Three transistor pairs under a robot joint's drive board lose 3.5 W together. Lead that heat to two metal legs.

Positions are from the joint's axis, depths from the board's underside.
- Transistors: 1 mm high, at (−15, −24), (21, −8.5) and (20, −26) mm. Each gets a soft pad of 7 × 13 × 3 mm, to be squeezed by 0.5 mm.
- Legs: 8 mm radially by 16 mm across, centred at 50.5 mm radius at 209° and 331°, cut to the height you need. Each takes two M3 screws 8 mm apart across the radius.
- A hub of 34 mm diameter turns on the axis, up to 3.9 mm below the board.
- A solenoid of 13 mm diameter stands at 48 mm radius, 255°.
- Hexagon columns, 6 mm across flats, stand at 50 mm radius, 225° and 315°.
- 4,500 a year.

Conductivity matters more than strength, so I take nearly pure aluminium, 1050, as a flat plate. Laser cutting gives the outline; the holes are drilled in a jig.

The plate's top lies 3.5 mm under the board: 1 mm of transistor and a pad squeezed to 2.5 mm. It is a sector from 190° to 360°, since all the heat arises there. The inner radius of 18 mm clears the turning hub by 1 mm, and the outer one of 40.5 mm clears the solenoid by 1 mm.

Two arms 16 mm wide reach out over the legs, with two 3.4 mm holes in each. They pass the columns by about 2 mm.

At 4 mm thickness an arm has a section of 64 mm². If two pairs send 2.3 W through one arm over 28 mm, the drop is 2.3 × 0.028 / (220 × 64e-6), or about 5 K.

The model, in FreeCAD:

```python
"""Large heat spreader. The joint's axis is z; z = 0 is the plate's underside, 7.5 mm below the board's, and z rises toward the board."""

import math
import FreeCAD as App
import Part
from FreeCAD import Vector

CLEAR = {2.5: 2.9, 3: 3.4, 4: 4.5, 6: 6.6, 8: 9}
PLATE_M = 3
SPREADER_R = (18, 40.5)
SPREADER_SPAN = (190, 360)
SPREADER_T = 4
LEGS = (209, 331)
LEG_R = 50.5
LEG = (8, 16)
LEG_HOLES = 8


def polar(r, angle):
    return Vector(r * math.cos(math.radians(angle)), r * math.sin(math.radians(angle)), 0)


def around(r, angles, z=0):
    """Places on a circle, each with its x outward."""
    return [App.Placement(polar(r, angle) + Vector(0, 0, z), App.Rotation(Vector(0, 0, 1), angle)) for angle in angles]


def leg_holes(z):
    return [at.multVec(Vector(0, side * LEG_HOLES / 2, 0)) for at in around(LEG_R, LEGS, z) for side in (-1, 1)]


def spreader_blank():
    """A sector under the three half bridges, with an arm to each leg."""
    (inner, outer), (start, end) = SPREADER_R, SPREADER_SPAN
    middle = (start + end) / 2
    profile = Part.Wire([
        Part.Arc(polar(outer, start), polar(outer, middle), polar(outer, end)).toShape(),
        Part.LineSegment(polar(outer, end), polar(inner, end)).toShape(),
        Part.Arc(polar(inner, end), polar(inner, middle), polar(inner, start)).toShape(),
        Part.LineSegment(polar(inner, start), polar(outer, start)).toShape(),
    ])
    sector = Part.Face(profile).extrude(Vector(0, 0, SPREADER_T))

    length = outer - inner
    arm = Part.makeBox(length, LEG[1], SPREADER_T, Vector(-length, -LEG[1] / 2, 0))
    arm = arm.makeFillet(1, [e for e in arm.Edges if e.BoundBox.ZLength > SPREADER_T / 2])
    arms = [arm.transformed(at.toMatrix()) for at in around(LEG_R + LEG[0] / 2, LEGS)]
    return sector.multiFuse(arms).removeSplitter()


spreader = spreader_blank()
for place in leg_holes(0):
    spreader = spreader.cut(Part.makeCylinder(CLEAR[PLATE_M] / 2, SPREADER_T, place))

result = spreader
Part.show(result)
```
